We need the last piece before the weld: it lets the laser beam out and blows shielding gas onto the melt.

It screws into a steel holder whose end face is Ø15 mm and is tapped M10x1, 15 mm deep. Its outlet must be 22 mm below that face. The beam with its wobble stays within a circle of Ø2.5 mm from the thread down. It must not touch the wall, even when the tip is slightly off centre.

The outlet sits a few millimetres over molten steel, in reflected laser light, heat and spatter. Operators change the piece by hand when it is worn, and look past it at the seam. First fitting takes 300 a year; spares come on top, so it must be cheap.

Copper suits this place: it spreads the heat quickly, reflects much of the stray laser light, and spatter sticks to it poorly. The shape stays simple enough to be turned, drilled and threaded from bar, since it is thrown away when worn.

A straight 4 mm bore runs right through. It leaves 0.75 mm round the beam for errors of centring, and is narrow enough to aim the gas at the melt.

Outside, a cone narrows from 14 to 8 mm over 20 mm, so the seam stays in view; the outlet keeps 2 mm of wall, and 1.5 mm at its very end, where the bore has a 0.5 mm chamfer. Above the cone is a 2 mm rim, whose shoulder seats on the holder's face and fixes the height at 22 mm.

The M10x1 thread is 10 mm long. A 2 mm relief, 8.4 mm across, lets the shoulder close fully and still has 2.2 mm of wall.

The model, in build123d:

```python
"""Nozzle tip. The holder's end face lies at z = -492, and the outlet below it at z = -514."""

from typing import NamedTuple
from build123d import *

LEAD_IN = 0.5  # chamfer on bores, spigots and shaft ends


def spun(profile):
    """A profile of (diameter, z) revolved about z."""
    return Solid.revolve(Face(Wire.make_polygon([(d / 2, 0, z) for d, z in profile])), 360, Axis.Z)


def steps(start, *rounds):
    """The profile of a row of (diameter, end) steps along z."""
    levels = [start, *(z for _, z in rounds)]
    return [p for (d, z), before in zip(rounds, levels) for p in ((d, before), (d, z))]


def chamfered(profile, size=LEAD_IN):
    """A closed anticlockwise profile with its square outside corners broken."""
    out = []
    for a, b, c in zip([profile[-1], *profile], profile, [*profile[1:], profile[0]]):
        come, go = Vector((b[0] - a[0]) / 2, b[1] - a[1]), Vector((c[0] - b[0]) / 2, c[1] - b[1])
        if b[0] and come.normalized().cross(go.normalized()).Z > 0.999 and min(come.length, go.length) > 2.4 * size:
            out += [(b[0] + 2 * way.X * size, b[1] + way.Y * size) for way in (-come.normalized(), go.normalized())]
        else:
            out.append(b)
    return out


class Round(NamedTuple):
    """A turned body: its outside and its bore, both as (diameter, z) with z rising."""
    outside: list
    bore: list = ()
    edge: float = LEAD_IN

    def profile(self):
        return chamfered([*self.outside, *(self.bore or [(0, self.outside[0][1]), (0, self.outside[-1][1])])[::-1]], self.edge)

    def solid(self):
        return spun(self.profile())


def machine(*cuts):
    """Takes flats, seats and holes out of the part that is being built."""
    for cut in cuts:
        add(cut.solids(), mode=Mode.SUBTRACT, clean=False)


NOZZLE_TIP_Z = -514


def relieved(thread, shoulder):
    """The profile of a male thread with its relief groove, from the shoulder on."""
    d, pitch, tip, end = thread
    return steps(shoulder, (d - 1.6 * pitch, end), (d, tip))


TIP_THREAD = (10, 1, -480, -490)
HOLDER_END = -492
NOZZLE_TIP = Round([(8, NOZZLE_TIP_Z), (14, HOLDER_END - 2), (14, HOLDER_END), *relieved(TIP_THREAD, HOLDER_END)], steps(NOZZLE_TIP_Z, (4, TIP_THREAD[2])))
body = NOZZLE_TIP
holes = ()

with BuildPart() as part:
    with BuildSketch(Plane.XZ):
        Polygon(*[(d / 2, z) for d, z in body.profile()], align=None)
    revolve(axis=Axis.Z)
    machine(*holes)

result = part.part
```
